A laboratory vacuum pump needs a hand-turned valve needle that admits room air, at most about 0.23 L/s, to its second stage and shuts it off completely; the air's only way in is through the needle itself, and a sharp-edged hole passes 0.2 L/s per mm². It works in a fixed vertical brass body, measured down from the body's top face: a 10 mm bore to 14 mm, an M8 × 1 thread to 24 mm, a 7 mm bore to 28 mm, and there the edge of a 3 mm hole as the seat. Two opposed M3 screws, centred 8 mm down with their tips 3.5 mm from the axis, must stop it after two turns, its setting must hold while the pump vibrates, and 5,000 a year will meet damp air and oil mist at up to 80 °C.

Flow is set by a drilled hole, not by how far the user turns. A 1.2 mm cross hole has 1.13 mm², and 1.13 × 0.2 = 0.23 L/s. Air reaches it down a blind 3 mm bore from the top of the head. A fifth of a turn already opens more area at the seat than the hole has.

The needle is turned in C360 brass, which cuts freely and doesn't rust in damp air, and is nickel-plated. Its 90° cone meets the 3 mm edge halfway up its slope. The 17.5 mm head is then still 0.5 mm above the body, so the cone always lands first.

A groove of 7.5 mm takes a 1.5 mm O-ring, squeezed to 1.25 mm in the 10 mm bore. It closes the way round the needle, and its friction holds the setting.

For the stop screws there is a 6.5 mm waist, 5.5 mm long: 3 for the screw, 2 for two turns and 0.5 spare. The collar below it meets the screws and keeps the needle in.

The model, in build123d:

```python
"""Ballast knob."""

from build123d import *

KNOB_D = 17.5
KNOB_H = 9.5
KEEPER_D, KEEPER_DEPTH, KNOB_TURNS = 3, 8, 2  # two screws in the body stop the open knob
BALLAST_SEAT = 28
NEEDLE_THREAD = (-21.5, -15)
NEEDLE_RING = 7.5


def turned(*profile):
    """A profile of (radius, z) revolved about z."""
    with BuildPart() as body:
        with BuildSketch(Plane.XZ):
            Polygon(*profile, align=None)
        revolve(axis=Axis.Z)
    return body.part


def holes(plane, places, *steps):
    """Stepped holes, each step a (diameter, depth), sunk into the piece from a plane."""
    tops = [0] + [depth for _, depth in steps]
    walls = [(d / 2, -z) for top, (d, depth) in zip(tops, steps) for z in (top, depth)]
    with Locations(plane), Locations(*places):
        add(turned((0, 0), *walls, (0, -tops[-1])), mode=Mode.SUBTRACT)


NEEDLE = [(0.5, -BALLAST_SEAT - 1), (2.5, 1 - BALLAST_SEAT), (2.5, NEEDLE_THREAD[0]), (3.3, NEEDLE_THREAD[0]),
          (4, NEEDLE_THREAD[0] + 0.7), (4, NEEDLE_THREAD[1] + 2), (4.95, NEEDLE_THREAD[1] + 2), (4.95, 0.5),
          (KNOB_D / 2 - 0.5, 0.5), (KNOB_D / 2, 1)]  # from the body's top
NEEDLE_RING_AT, AIR_WAY, AIR_HOLE, AIR_HOLE_AT = -4, 3, 1.2, -23.5
WAIST_D, WAIST_AT, WAIST_L = 6.5, -KEEPER_DEPTH - KEEPER_D / 2 - KNOB_TURNS, KEEPER_D + KNOB_TURNS + 0.5


def make_ring(bore, d, t):
    return turned((bore / 2, 0), (d / 2, 0), (d / 2, t), (bore / 2, t))


top = KNOB_H + 0.5
with BuildPart() as knob:  # the head is knurled; drawn smooth
    add(turned((0, NEEDLE[0][1]), *NEEDLE, (KNOB_D / 2, KNOB_H), (KNOB_D / 2 - 0.5, top), (0, top)))
    with Locations((0, 0, NEEDLE_RING_AT - 1)):
        add(make_ring(NEEDLE_RING, 12, 2), mode=Mode.SUBTRACT)
    with Locations((0, 0, NEEDLE_THREAD[1])):
        add(make_ring(6.4, 9, 2), mode=Mode.SUBTRACT)  # thread relief
    with Locations((0, 0, WAIST_AT)):
        add(make_ring(WAIST_D, 12, WAIST_L), mode=Mode.SUBTRACT)  # takes the tips of the stop screws
    holes(Plane.XY.offset(top), [(0, 0)], (AIR_WAY, top - AIR_HOLE_AT + 0.5))
    holes(Plane.YZ.offset(3), [(0, AIR_HOLE_AT)], (AIR_HOLE, 3))  # meters the ballast air

result = knob.part
```
